Low beams steer wheeled racks into a dock, and each beam's free end rests on an aluminium leg, 60 mm long in x and 30 wide in y. This part ties that leg to a concrete floor with M10 anchors. With the leg's middle as origin, the beam overhead covers y = -45 to 15, only 100 mm above the floor, so nothing can be drilled there. A steel upright, 50 mm wide and 4.76 thick, stands on the part against the leg's face at y = 15. A corner bracket at the leg's end, x = 30, needs an M6 thread at x = 70. Half the beams are mirrored in y. A badly steered rack pushes outward with 300 N, 170 mm up. 320 are needed a year.

The beams come in two hands, so I make the plate symmetrical about y = 0, with four 11 mm holes at x = -15 and 65, y = ±39. Only the pair outside the beam is used, and there a drill can stand upright. The welder can put the upright on either side.

The plate is 110 x 106 mm and runs from x = -30, level with the leg's end, to x = 80, beyond the bracket's M6 thread. That thread is cut straight into the plate, whose 9.53 mm give it enough turns.

The price of the one-sided anchors is a short lever. An outward push of 51 N m tips the plate over its edge, 14 mm from them, and pulls 1.8 kN on each if this foot takes it alone. It is laser-cut from S235, and powder-coated once the upright is welded on.

CAD program (FreeCAD, mm):

```python
"""Guide foot."""

import FreeCAD as App
import Part
from FreeCAD import Vector

CLEAR = {3: 3.4, 4: 4.5, 5: 5.5, 6: 6.6, 8: 9, 10: 11, 12: 14, 16: 18}
GRID = 30
FOOT_PLATE = 9.53
RAIL_FOOT = (110, 106)


def corners(width, height):
    return [(a * width / 2, b * height / 2) for a, b in ((1, 1), (-1, 1), (-1, -1), (1, -1))]


BRACKET_HOLE = 40

width, height = RAIL_FOOT
piece = Part.makeBox(width, height, FOOT_PLATE, Vector(25 - width / 2, -height / 2, 0))
piece = piece.makeFillet(5, [e for e in piece.Edges if e.BoundBox.ZLength > FOOT_PLATE / 2])

cuts = [Part.makeCylinder(CLEAR[10] / 2, FOOT_PLATE + 2, Vector(x + 25, y, -1)) for x, y in corners(80, 78)]
cuts.append(Part.makeCylinder(6 / 2, FOOT_PLATE + 2, Vector(GRID + BRACKET_HOLE, 0, -1)))

result = piece.cut(cuts)
Part.show(result)
```
